Where a 4.5 mm cord leaves a hard plastic wall it soon chafes, and here it does so twice, at a pool robot and at the float that marks it. Both walls are 3 mm thick with a 6.7 mm hole, one has a collar of 7.6 mm bore outside it, and behind each there is room for a body 10 mm across; a steel stop, 9 mm across, is crimped on the cord's end in that room and pulls toward the wall with up to 100 N. The part between cord, wall and stop lives in chlorinated water and sun, bends with every wave, and is needed 60,000 times a year.

The cord needs a soft sleeve that bends with it and a cushion that the steel stop can pull on. TPU does both: it is flexible, yet tough enough not to be drawn through the hole. It must be an ether-based grade, stabilised against sunlight, because ester-based TPU slowly breaks down in water. One moulded shape fits both ends of the cord.

The sleeve is 7.2 mm across where it passes the 6.7 mm hole, so the wall squeezes it on to the cord and it stays put when the cord is slack. Outside it runs on for 14 mm and tapers to 6.6 mm, which spreads the bend.

Inside, a flange of 9.6 × 2.5 mm fits the 10 mm of room. The stop presses it on the wall over the ring between 6.7 and 9 mm, 28 mm², so 100 N gives 3.5 MPa. The bore is 4.5 mm, the cord's own size.

The part in FreeCAD (millimetres):

```python
"""Strain relief. Threaded on the cord; a sleeve crimped on the cord's end draws its flange against the wall from inside."""

import FreeCAD as App
import Part
from FreeCAD import Vector

CORD_D, RELIEF_D, RELIEF_L, RELIEF_SEAT = 4.5, 7.2, 17, 3
RELIEF_FLANGE = (9.6, 2.5)

r, thick = RELIEF_FLANGE[0] / 2, RELIEF_FLANGE[1]
profile = Part.makePolygon([
    Vector(CORD_D / 2, 0, -thick),
    Vector(r, 0, -thick),
    Vector(r, 0, 0),
    Vector(RELIEF_D / 2, 0, 0),
    Vector(RELIEF_D / 2, 0, RELIEF_SEAT),
    Vector(3.3, 0, RELIEF_L),
    Vector(CORD_D / 2, 0, RELIEF_L),
    Vector(CORD_D / 2, 0, -thick),
])
relief = Part.Face(profile).revolve(Vector(0, 0, 0), Vector(0, 0, 1), 360)

result = relief
Part.show(result)
```
